Three planets link a hub motor's sun (21 teeth) to its ring (93 teeth), both module 1 with a 20° pressure angle. Heights are from the axle's shoulder.

The teeth of sun and ring run from 16.5 to 28.5 mm. The carrier's front face is at 15.9 mm. Each planet turns on a 608 bearing, 22 mm across and 7 mm wide, whose lower face is at 18.3 mm. Only its outer ring, outside 19.2 mm diameter, may touch the gear.

At the peak each mesh carries 358 N, and every tooth is loaded on both flanks in turn. The load stands still while the outer ring turns, so the ring must not creep in the gear. There is no thrust, but a mechanic may pull gear and bearing off together. Cut 0.05 to 0.15 mm of backlash into this gear. It runs in grease; 150,000 a year.

Sun and ring leave no choice of teeth: (93 - 21)/2 = 36, with a tip diameter of 38 mm. I thin the teeth by 0.1 mm for backlash. A width of 10 mm, from 17.5 to 27.5 mm, keeps the gear 1 mm inside the mating teeth at each end.

The flanks see about 785 MPa, so it is 16MnCr5, turned, hobbed and case-hardened.

The bearing seat is ground to 21.99 mm, nominally a light press against creep. Below it a 0.8 mm shoulder with a 19.5 mm bore touches only the outer ring, and a relief 0.9 mm wide lets the grinding wheel run out. Under a puller, the shoulder takes the bearing along with the gear. A 23 x 1.1 mm groove for a standard 22 x 1 circlip holds the bearing from above.

That leaves a land of 1.1 mm outside the groove, and only 0.6 mm at its chamfered edge, where DIN 472 asks for 1.5 mm. I accept it, since spur teeth give no thrust.

The model, in CadQuery:

```python
"""Planet gear. Its lower face is z = 0, 17.5 mm above the axle's shoulder."""

from math import acos, cos, pi, radians, sin, tan
import cadquery as cq

MODULE, TEETH, PRESSURE_ANGLE, BACKLASH = 1, 36, 20, 0.1
GEAR_D, GEAR_W, GEAR_CHAMFER = MODULE * (TEETH + 2), 10, 0.5
SHOULDER_D, SHOULDER_H = 19.5, 0.8  # bears on the outer ring only
RELIEF_D, RELIEF_W = 22.4, 0.9  # run-out of the ground seat
BEARING_D = 22
BEARING_W = 7
SEAT_D = BEARING_D - 0.01  # M6: the outer ring turns against the load
CLIP_GROOVE_D = 23
CLIP_GROOVE_W = 1.1


def flank_point(r):
    """A point of the involute flank of the tooth gap that lies on +x."""
    pitch_r, pressure = MODULE * TEETH / 2, radians(PRESSURE_ANGLE)
    roll = acos(pitch_r * cos(pressure) / r)
    angle = (pi * MODULE / 2 + BACKLASH) / (2 * pitch_r) + tan(roll) - roll - tan(pressure) + pressure
    return r * cos(angle), r * sin(angle)


root_r = GEAR_D / 2 - 2.25 * MODULE
flank = [flank_point(root_r + h * MODULE) for h in (0.3, 0.6, 1, 1.5, 2, 2.4)]
other = [(x, -y) for x, y in flank]
gap = (
    cq.Workplane("XY")
    .spline(flank)
    .lineTo(*other[-1])
    .spline(other[::-1])
    .threePointArc((root_r, 0), flank[0])
    .close()
    .extrude(GEAR_W)
)
gaps = (
    cq.Workplane("XY")
    .polarArray(0, 180 / TEETH, 360, TEETH)
    .eachpoint(lambda loc: gap.val().moved(loc))
)

relief = cq.Workplane("XY", origin=(0, 0, SHOULDER_H)).circle(RELIEF_D / 2).extrude(RELIEF_W)
clip_groove = (
    cq.Workplane("XY", origin=(0, 0, SHOULDER_H + BEARING_W))
    .circle(CLIP_GROOVE_D / 2)
    .extrude(CLIP_GROOVE_W)
)

gear = (
    cq.Workplane("XY")
    .circle(GEAR_D / 2)
    .extrude(GEAR_W)
    .edges("%CIRCLE")
    .chamfer(GEAR_CHAMFER)
    .faces(">Z")
    .workplane(origin=(0, 0, GEAR_W))
    .cboreHole(SHOULDER_D, SEAT_D, GEAR_W - SHOULDER_H)
    .faces(">Z")
    .edges(cq.selectors.RadiusNthSelector(0))
    .chamfer(GEAR_CHAMFER)
    .cut(relief)
    .cut(clip_groove)
    .cut(gaps)
)

result = gear
```
